A pump's oil filler cap breathes through its middle, and this part keeps dust out and oil mist in. It lies on the flat floor of a hexagonal dish, 43 mm across flats. A round socket of up to 19.4 mm diameter stands down through its centre. The cover above has a ring-shaped lip, 27.8 to 30.2 mm in diameter, that ends 7 mm above the floor and should press the part down firmly, so that air has to pass through it. Fitters drop it in by hand, 3,000 times a year.

Air must go through the material and not round it, so I use a soft open foam that the lip can squeeze. At 10 mm high, it is pressed to 7 mm under the lip, and the 30% squeeze closes the path above and below.

The bore is 20 mm, which lets the 19.4 mm socket through without catching. The outside is 38 mm. That reaches almost 4 mm beyond the lip, and leaves about 2.5 mm to the dish's flats for air to escape.

A plain ring with square edges can be cut from sheet on a steel-rule die, which is a cheap tool for this number.

The model, in CadQuery:

```python
"""Foam ring."""

import cadquery as cq

FOAM_D, FOAM_BORE, FOAM_H = 38, 20, 10

result = (
    cq.Workplane("XY")
    .circle(FOAM_D / 2)
    .circle(FOAM_BORE / 2)
    .extrude(FOAM_H)
)
```
